- Connects supply, valves and muscle hose of a body-worn CO2 circuit. Supply feeds the fill valve, which feeds the muscle line. A vent valve lets that line out through a silencer. Relief valve and pressure sensor sit on the muscle line.
- Datum: the left of two M3 screws that come up through a tray; the other is 31 mm to the right.
- Room: 30 mm left to 45 right, 16 back to 8 forward, 30 high. Valves face forward, both hoses leave to the left.
- Each valve: 18 wide, 26 high, two ports 14 mm apart one above the other, sealed by 4 x 1 O-rings, and two M3 screws 12 mm apart.
- Hose fittings: M7, 10 and 12 mm across flats. Silencer, relief valve, sensor: M5.
- 38 L/min of free gas; proof pressure 5.5 bar.
- 200 a year.

The valves' ports lie 14 mm apart, so the block has two rows of bores at that pitch, 7 and 21 mm up. The two hose fittings also clear each other at 14 mm, with 1.3 mm between their corners.

The lower row is drilled from both ends and stays solid in the middle: supply reaches the fill valve from the left, and the vent valve reaches the silencer on the right. The upper row is drilled from both ends until it meets, and is the muscle line. Every gas bore ends at a fitting, a valve or the sensor, so none needs a plug.

Bores that carry a lift's gas are 3.5 mm or more. The M7 threads leave 3.5 mm of wall, far more than 5.5 bar needs. The valves stand 22 mm apart, which leaves 4 mm between them.

The result is 68 x 20 x 28 mm in 6061 aluminium, which is light and taps cleanly. At 200 a year it is milled from bar, with holes from four sides only.

The part in CadQuery (millimetres):

```python
"""Manifold. The inlet reaches the fill valve and the vent valve reaches the exhaust; the upper row is the muscles' gallery.
Origin: the block's lower left front corner, x to the right, y forward, z up. The datum, the left tray screw, is at (27, -4.5, 0)."""

import cadquery as cq

PORT, FEED_PORT = 5, 7  # M5, and M7 where the gas for a lift passes
PORTS = {PORT: (4.2, 8, 6), FEED_PORT: (6, 9, 7)}  # tap drill, its depth, the thread's
MANIFOLD = (68, 20, 28)
MANIFOLD_ROWS = (7, 21)
MANIFOLD_Y = -13
VALVES_X, SENSOR_X, MANIFOLD_FEET, FEET_Y = (16, 38), 56, (27, 58), -4.5  # fill and vent valve
SOLENOID_SCREWS = 12
SOLENOID_PORT = 3.5
PORT_SEAT = (6, 0.8)
M3_TAP = 7
M3_DRILL = 9
SIDES = (1, -1)  # right, left


def drilled(body, place, d, depth, thread=0, tapped=0):
    """The body with holes at that place, a face's workplane and the points on it, with their threads."""
    face, points = place
    for size, deep in ((d, depth), (thread, tapped))[:1 + bool(thread)]:
        body = body.copyWorkplane(face).pushPoints(points).hole(size, deep)
    return body


# the block's faces, z out of each
VALVE_FACE = cq.Workplane("ZX")  # points are (z, x)
LEFT = cq.Workplane("ZY")  # (z, y)
RIGHT = cq.Workplane("YZ", origin=(MANIFOLD[0], 0, 0))  # (y, z)
BOTTOM = cq.Workplane("YX")  # (y, x)

VALVE_PORTS = VALVE_FACE, [(z, x) for x in VALVES_X for z in MANIFOLD_ROWS]
VALVE_SCREWS = VALVE_FACE, [(MANIFOLD[2] / 2, x + side * SOLENOID_SCREWS / 2) for x in VALVES_X for side in SIDES]
INLET, HOSE_PORT = ((LEFT, [(z, MANIFOLD_Y)]) for z in MANIFOLD_ROWS)
EXHAUST, RELIEF_PORT = ((RIGHT, [(MANIFOLD_Y, z)]) for z in MANIFOLD_ROWS)
SENSOR_PORT = VALVE_FACE, [(MANIFOLD_ROWS[1], SENSOR_X)]
FEET = BOTTOM, [(FEET_Y, x) for x in MANIFOLD_FEET]


def port(place, thread, depth=0):
    """A tapped port, as a row of a list of holes."""
    drill, deep, tapped = PORTS[thread]
    return place, drill, max(depth, deep), thread, tapped


MANIFOLD_HOLES = [  # place, drill, depth, thread, its depth
    port(RELIEF_PORT, PORT, MANIFOLD[0]),  # the gallery, right through
    port(INLET, FEED_PORT), port(HOSE_PORT, FEED_PORT), port(EXHAUST, PORT), port(SENSOR_PORT, PORT),
    (INLET, PORTS[PORT][0], VALVES_X[0] + 2),
    (EXHAUST, SOLENOID_PORT, MANIFOLD[0] - VALVES_X[1] + 2),
    (SENSOR_PORT, SOLENOID_PORT, -MANIFOLD_Y),
    (VALVE_PORTS, SOLENOID_PORT, -MANIFOLD_Y),
    (VALVE_SCREWS, 2.5, M3_DRILL, 3, M3_TAP),
    (FEET, 2.5, M3_DRILL, 3, M3_TAP),
    (VALVE_PORTS, *PORT_SEAT),
]

block = cq.Workplane("XY").box(*MANIFOLD, centered=False).translate((0, -MANIFOLD[1], 0))
for hole in MANIFOLD_HOLES:
    block = drilled(block, *hole)

result = block
```
